- Shields the left rear corner of a drone from rock; 120 a year. Low mass matters.
- Datum: craft centre, x right, y forward, z up, mm.
- Fits between two flat rails, 18 wide, whose facing sides are at z 62 and 97. Their centre line runs back along x -260 to y -95, then round R115 about (-145, -95).
- Three posts join the rails through it at (-103.8, -202.4), (-214.2, -186.8) and (-260, -86). They are 6 across at the ends, 5 between, and carry all clamping.
- A propeller turns inside: tip circle 190 across about (-149, -102), at z 70.
- Stay within 30 outside the rail line. Leave the tail open for the battery: nothing nearer the centre plane than x -90.
- Knock of 175 N from outside. Air temperature -20 to +55 °C.

A solid block would be heavy, and a flat band would catch on rock. I use an open C: two 2 mm flanges lie against the rails, and a half ellipse with a 1.8 mm wall at its nose bulges 26 mm outside the rail line. The curve lets the craft slide off a ledge.

The flanges reach only 6 mm inside the line, which leaves about 6 mm to the propeller's tip circle. The posts pass through 6.3 mm holes, so the screws do not squeeze the bumper.

Ten holes in the upper slope and ten in the lower, 17 x 20 mm in plan, take out mass. About 6 mm of skin remains between neighbours. Their outer ends lean about 50°, square to the steep skin there, because an upright cut would leave a feather edge.

Toward the front the bulge fades from 18 to 4 mm past the flange, so there is no big step to snag. PA12 powder printing makes this hollow curve without a mould. Its behaviour under the 175 N knock is to be tested.

CAD program (build123d, mm):

```python
"""Rear bumper left."""

import math
from functools import cache
from build123d import *

SIDES = (1, -1)  # right, left
UP = (0, 0, 1)
RAIL_X = 260
RAIL_T = 3
RAIL_TOP, RAIL_GAP = 100, 35
RAIL_LOW = RAIL_TOP - 2 * RAIL_T - RAIL_GAP  # underside of the lower rail
GUARD_Z = RAIL_TOP - RAIL_T - RAIL_GAP / 2
REAR_R, FRONT_R = 115, 96
REAR_BOW, FRONT_BOW = (RAIL_X - REAR_R, -95), (RAIL_X - FRONT_R, 118)
REAR_END, REAR_CORNER, FRONT_CORNER, FRONT_END = -111, -53, 56, 127  # angles on the bows
SIDE_POSTS = {"C": -86, "D": -37, "E": 50, "F": 99}
POST_END_D = 6
BULGE, BUMPER_END, BUMPER_TAIL = {"rear": 26, "front": 29}, {"rear": 96, "front": 100}, {"rear": 24, "front": 36}
BUMPER_WALL, FLANGE_T, FLANGE_IN, FLANGE_OUT = 1.8, 2, 6, 8
BUMPER_HOLE, BUMPER_HOLE_AT = (17, 20), (14.5, 13.5)  # size in plan; out from the rail's centre line, and from the bumper's middle
BUMPER_HOLE_LEAN, BUMPER_HOLE_REACH = {"rear": 25, "front": 0}, 5  # square to the rear bumper's steeper slope, so that the rims have no feather edge
REAR_HOLES = (-106, 11.4, 10)


def polar(centre, radius, angle):
    return centre[0] + radius * math.cos(math.radians(angle)), centre[1] + radius * math.sin(math.radians(angle))


def heading(angle, rise=0):
    return Vector(*polar((0, 0), math.cos(math.radians(rise)), angle), math.sin(math.radians(rise)))


POSTS = {"A": polar(REAR_BOW, REAR_R, REAR_END), "B": polar(REAR_BOW, REAR_R, REAR_CORNER), **{k: (RAIL_X, y) for k, y in SIDE_POSTS.items()}, "G": polar(FRONT_BOW, FRONT_R, FRONT_CORNER), "H": polar(FRONT_BOW, FRONT_R, FRONT_END)}


def pegs(points, d, z0, z1, mode=Mode.ADD):
    """Upright bosses or holes in the part that is being built."""
    extrude(Sketch([Face(Wire.make_circle(d / 2, Plane((x, y, z0)))) for x, y in points]), amount=z1 - z0, dir=UP, mode=mode)


def bumper_section(y, bulge, solid=False):
    """The bumper's C across the straight rail at y: two flanges and a half ellipse."""
    back, high, wide = -FLANGE_IN - FLANGE_OUT, RAIL_GAP / 2, bulge - FLANGE_OUT
    with BuildSketch(Plane((RAIL_X + FLANGE_OUT, y, GUARD_Z), x_dir=(1, 0, 0), z_dir=(0, -1, 0))) as section:
        with BuildLine():
            outer, inner = [[(u * math.sin(k * math.pi / 8), v * math.cos(k * math.pi / 8)) for k in range(9)] for u, v in ((wide, high), (wide - BUMPER_WALL, high - FLANGE_T))]
            Spline(outer)
            if solid:
                Polyline(outer[0], (back, high), (back, -high), outer[-1])
            else:
                Spline(inner)
                for way in SIDES:
                    Polyline((0, way * high), (back, way * high), (back, way * (high - FLANGE_T)), (0, way * (high - FLANGE_T)))
        make_face()
    return section.sketch.face()


def bumper_holes(end):
    """The cut for one hole in the upper slope and its twin in the lower, about the rail's centre line. It flares outward, and its inner end stays upright."""
    lean = BUMPER_HOLE_LEAN[end]
    slope = Plane((BUMPER_HOLE_AT[0], 0, BUMPER_HOLE_AT[1]), x_dir=heading(0, -lean), z_dir=heading(0, 90 - lean))
    with BuildPart() as pair:
        for out in (-BUMPER_HOLE_REACH, BUMPER_HOLE_REACH):
            with BuildSketch(slope.offset(out)):
                Ellipse(BUMPER_HOLE[0] / 2 / math.cos(math.radians(lean)) + out * math.tan(math.radians(lean)), BUMPER_HOLE[1] / 2)
        loft(ruled=True)
        mirror(about=Plane.XY)
    return pair.part


def bumper(end, centre, radius, angle, holes, posts):
    first, step, count = holes
    way, pair = math.copysign(1, angle), bumper_holes(end)
    with BuildPart() as shell:
        revolve(bumper_section(centre[1], BULGE[end]), Axis((*centre, 0), (0, 0, way)), abs(angle) + 10)
        loft([bumper_section(centre[1], BULGE[end]), bumper_section(centre[1] - way * BUMPER_TAIL[end], FLANGE_OUT + 4)], ruled=True)
        split(bisect_by=Plane.YZ.offset(BUMPER_END[end]))
        with Locations((*centre, GUARD_Z)):
            with PolarLocations(radius, count, first, step * count):
                add(pair, mode=Mode.SUBTRACT)
        pegs([POSTS[k] for k in posts], POST_END_D + 0.3, RAIL_LOW, RAIL_TOP, Mode.SUBTRACT)
    return shell.part


@cache
def make_rear_bumper_right():
    return bumper("rear", REAR_BOW, REAR_R, REAR_END, REAR_HOLES, "ABC")


part = make_rear_bumper_right()

with BuildPart() as twin:
    add(part)
    mirror(about=Plane.YZ, mode=Mode.REPLACE)

result = twin.part
```
